Floor of a petrol-electric quadcopter's body: the frame's spar is clamped on top, the engine hangs below. 150 a year, outdoors, near petrol. Datum: body centre, x across, y rearward, mm.

- Stay inside an octagonal skin 344 × 374, slanted sides 175 from centre, corners rounded to 30; its M3 screws: (±48, ±179.8), (±97, ±140), (±140, ±97).
- M4 through: spar clamps, each 13 wide in x, (±75, ±22.5), (±118.6, ±22.5); legs (±118.6, −67.5); pillars (±115, ±115); camera (±18, −128), (±18, −158).
- Screwed from below only, M4: (±48, 108), (±48, 152), (±45, 0), (0, 0). M3: (−92, −83), (−76, −83), (120, 37), (120, 71), (−128.5, 84.7). M6 engine mounts: (±45, ±27).
- Landings at 3 g: engine 4 kg; camera and payload 2.8 kg, centred at y = −128; full tank about 3.3 kg, on its six pads; upper deck with all it carries about 2.5 kg, on the four pillars.
- Cable grommets 56 × 16 at (0, ±24).
- Tank pads 22 square at (±132, ±53), (0, ±98). Tank fittings must lift out: fuel cocks 40 across at (−79, 102), (78, −100), level sensor 22 across at (75, 104).

Everything mates on two flat faces, so this is one flat plate, laser-cut from 2.5 mm 6061-T6 and left bare. All holes come in the same cut, with no tooling.

Where screws come only from below, the holes take clinch nuts: 4.2, 5.4 and 8.7 mm for M3, M4 and M6. Nobody then needs a spanner under the tank. The other holes are plain clearance.

The engine's 59 N a side hangs 23.5 mm inside the clamps' inner faces: 1.4 N m on 51 mm of metal across the middle, 26 MPa. Camera and payload, 82 N, act 84 mm ahead of the front window's rear edge: 6.9 N m. The two front pillars, 37 N at 71 mm, add 2.6 N m, and the tank's three front pads, 49 N at 24 mm on average, 1.2 N m. That makes 10.7 N m on 219 mm, 47 MPa; 6061-T6 yields at 240.

That leaves room to take out weight: two 124 × 34 mm windows, a 76 × 48 mm one at the rear and a 44 mm hole in front. The metal between and beside them still carries the tank's pads. The two fuel cocks get 44 mm holes and the level sensor a 36 mm one, so the tank lifts out with them on. At 44 mm the sensor's hole would come too near the clinch nut at (48, 108): 5.3 mm from the nut's centre to the edge, where an M4 needs about 7. At 36 mm it leaves 9.3 mm and still passes the sensor, with 7 mm to spare all round. The outline stands 0.5 mm inside the skin.

CAD program (CadQuery, mm):

```python
"""Lower deck."""

import math
import cadquery as cq

CLEAR = {2: 2.4, 3: 3.4, 4: 4.5, 5: 5.5, 6: 6.6}  # clearance holes
ROOT_X = 75
ROOT_BOLT_Y = 22.5
BODY_X = 172
BODY_Y = 187
BODY_FACET = 175
BODY_R = 30
DECK_Z = 325
DECK_T = 2.5
PANEL_SCREW_IN = 7.2  # from the outline
PANEL_SCREWS = [(s * x, y) for s in (-1, 1) for x, y in ((48, PANEL_SCREW_IN - BODY_Y), (97, -140), (140, -97))]
PILLAR_XY = 115
TANK_LOW = 332.5
OUTLETS = [(-75, 104), (75, -104)]
COCK_TURNS = (210, 60)
SENSOR_AT = (75, 104)
CLIP_AT = 56
CLIP_FOOT = 10
LEG_Y = -ROOT_BOLT_Y
LEG_LEAN = 20
SKID_X = 230
SLEEVE_D = 38
SKID_Z = SLEEVE_D / 2
LEG_TOP_X = SKID_X - (DECK_Z - SKID_Z) * math.tan(math.radians(LEG_LEAN))
BUFFERS = [(x, y) for x in (-45, 45) for y in (-27, 27)]
CATCHES = [(-45, 0), (45, 0)]
IGNITION_AT = (-84, -66)
IGNITION = (26, 20, 112)
IGNITION_BOLTS = [(-8, -27), (8, -27)]
CONTROLLER_Y = 130
CONTROLLER_SCREWS = [(x, y) for x in (-48, 48) for y in (-22, 22)]
KEY_AT = (128, 54)
KEY_SCREWS = [(-8, -17), (-8, 17)]
CLINCH = {3: (6.3, 1.5, 4.2), 4: (7.9, 2, 5.4), 6: (11, 4, 8.7)}  # body, its height, shank
HANGERS = [(x, y) for x in (-18, 18) for y in (-128, -158)]


def octagon(x, y, facet, r, inset=0):
    """The body's plan, set in from its outline."""
    x, y, reach = x - inset, y - inset, (facet - inset) * math.sqrt(2)
    half = [(x, x - reach), (x, reach - x), (reach - y, y), (y - reach, y)]
    points = half + [(-a, -b) for a, b in half]
    return cq.Sketch().polygon(points + points[:1]).vertices().fillet(r).reset()


def body_plan(inset=0, r=None):
    return octagon(BODY_X, BODY_Y, BODY_FACET, r or BODY_R - inset, inset)


def rounded_rect(width, height, r):
    return cq.Sketch().rect(width, height).vertices().fillet(r).reset()


PILLARS = [(x, y) for x in (-PILLAR_XY, PILLAR_XY) for y in (-PILLAR_XY, PILLAR_XY)]
ROOT_XS = (-ROOT_X, ROOT_X, -LEG_TOP_X, LEG_TOP_X)  # the outer clamps stand on the legs
ROOT_BOLTS = [(x, y) for x in ROOT_XS for y in (-ROOT_BOLT_Y, ROOT_BOLT_Y)]
SOCKET_SCREWS = (-2 * ROOT_BOLT_Y, 0, 2 * ROOT_BOLT_Y)  # from the leg; two of them are the outer clamp's bolts
LEG_SCREWS = [(s * LEG_TOP_X, LEG_Y + SOCKET_SCREWS[0]) for s in (1, -1)]
COCKS = [cq.Location((x, y, TANK_LOW), (0, 0, turn)) for (x, y), turn in zip(OUTLETS, COCK_TURNS)]
DECK_CLIP = [(COCKS[0] * cq.Location((CLIP_AT, -CLIP_FOOT, 0))).toTuple()[0][:2]]
BODY_SCREWS = [(s * x, s * y) for s in (1, -1) for x, y in PANEL_SCREWS]
DECK_IGNITION = [(IGNITION_AT[0] + x, IGNITION_AT[1] + IGNITION[1] / 2 + y) for x, y in IGNITION_BOLTS]
DECK_CONTROLLER = [(x, CONTROLLER_Y + y) for x, y in CONTROLLER_SCREWS]
DECK_KEY = [(KEY_AT[0] + x, KEY_AT[1] + y) for x, y in KEY_SCREWS]
DECK_CABLE_Y, DECK_SLOT = 24, (56, 16)

deck = cq.Workplane("XY").placeSketch(body_plan(0.5)).extrude(DECK_T)

for d, places in (
    (CLEAR[4], ROOT_BOLTS + LEG_SCREWS + PILLARS + HANGERS),
    (CLEAR[3], BODY_SCREWS),
    (CLINCH[3][2], DECK_IGNITION + DECK_KEY + DECK_CLIP),
    (CLINCH[4][2], DECK_CONTROLLER + CATCHES + [(0, 0)]),
    (CLINCH[6][2], BUFFERS),
):
    deck = deck.pushPoints(places).circle(d / 2).cutBlind(DECK_T)

result = (
    deck
    .pushPoints([(0, -DECK_CABLE_Y), (0, DECK_CABLE_Y)])
    .slot2D(*DECK_SLOT)
    .cutBlind(DECK_T)
    # windows
    .pushPoints([(0, -61), (0, 61)])
    .placeSketch(rounded_rect(124, 34, 12))
    .cutBlind(DECK_T)
    # the tank lifts out with its cocks on
    .pushPoints([(-54, -116)] + [(cock * cq.Location((5, 0, 0))).toTuple()[0][:2] for cock in COCKS])
    .circle(22)
    .cutBlind(DECK_T)
    # smaller, to stay clear of the clinch nut beside it
    .pushPoints([SENSOR_AT])
    .circle(18)
    .cutBlind(DECK_T)
    .pushPoints([(0, CONTROLLER_Y + 12)])
    .placeSketch(rounded_rect(76, 48, 12))
    .cutBlind(DECK_T)
)
```
